- Stands out from a robot's hull and supports the post of a roller pair, over which the upper run of the track returns.
- Datum: on the hull's carrier plate, midway between two M8 threads that lie level and 44 mm apart.
- The post's foot is 30 mm along the hull and 36 mm outward. Its middle is 95 mm out and its underside 18 mm up. It has two M6 threads, 12 deep, at 85 and 105 mm out, screwed from below.
- The next bracket begins 42 mm to one side.
- The track presses down with up to 700 N, sometimes only on the outer roller, 142.5 mm out.
- Mud drops from the track all the time and must not pile up here.
- 160 a year.

Mud rules out a plain block. The stem is 30 mm wide like the post's foot, and most of its length is an upright slot of 58 × 20 mm through which mud falls.

That leaves two walls, 5 mm thick and 36 mm high. At the slot's inner end the outer roller's load bends them with 700 × 118.5 = 83 N m, over 2,160 mm³: 38 MPa, low for S355. The depth is what makes thin walls enough.

A foot 60 mm wide and 16 mm thick spreads the load on the hull and ends 12 mm before the next bracket. Fillets of 8.5 mm join it to the stem; they are spot-faced to 13.5 mm where the M8 heads sit.

Past the slot the stem is solid, with two 6.6 mm holes right through for the post's screws. The whole is a flat tee of even height, milled from flat bar.

The model, in CadQuery:

```python
"""Roller bracket. Its underside is z = 0, with z up; the brief's datum, midway between the M8 threads, is at z = 18."""

import cadquery as cq

HULL_X = 220
CARRIER_T = 10
CARRIER_X = HULL_X + CARRIER_T
TRACK_X = 325
POST_T = 36
POST_SCREW = 10
BRACKET_H = 36
BRACKET_FOOT = 60
BRACKET_FOOT_T = 16
BRACKET_STEM = 30
BRACKET_SCREW = 22
BRACKET_SLOT = (58, 20)
BRACKET_SLOT_Y = 43
CLEAR = {3: 3.4, 4: 4.5, 5: 5.5, 6: 6.6, 8: 9, 10: 11, 16: 17.5, 22: 24}
MIDDLE = TRACK_X - CARRIER_X
ROLLER_REACH = MIDDLE + POST_T / 2
SPOT_FACE = 13.5


def bracket(stem, reach, high):
    """A tee that stands out from the carrier along +y; its fillets are spot-faced to let the screw heads seat."""
    foot = cq.Workplane("XY").box(BRACKET_FOOT, BRACKET_FOOT_T, high, centered=(True, False, False))
    tee = foot.union(cq.Workplane("XY").box(stem, reach, high, centered=(True, False, False)))
    tee = tee.edges("|Z and >Y").chamfer(2)
    inside_corners = cq.selectors.BoxSelector(
        (-stem / 2 - 1, BRACKET_FOOT_T - 1, 0), (stem / 2 + 1, BRACKET_FOOT_T + 1, high)
    )
    tee = tee.edges("|Z").edges(inside_corners).fillet(8.5)

    screws = cq.Workplane("XZ", origin=(0, BRACKET_FOOT_T, high / 2)).pushPoints(
        [(-BRACKET_SCREW, 0), (BRACKET_SCREW, 0)]
    )
    spot_faces = screws.circle(SPOT_FACE / 2).extrude(-10, combine=False)
    foot_holes = screws.circle(CLEAR[8] / 2).extrude(BRACKET_FOOT_T, combine=False)
    post_holes = (
        cq.Workplane("XY")
        .pushPoints([(0, MIDDLE - POST_SCREW), (0, MIDDLE + POST_SCREW)])
        .circle(CLEAR[6] / 2)
        .extrude(high)
    )
    return tee.cut(spot_faces).cut(foot_holes).cut(post_holes)


slot = cq.Workplane("XY").center(0, BRACKET_SLOT_Y).slot2D(*BRACKET_SLOT, angle=90).extrude(BRACKET_H)

result = bracket(BRACKET_STEM, ROLLER_REACH, BRACKET_H).cut(slot)
```
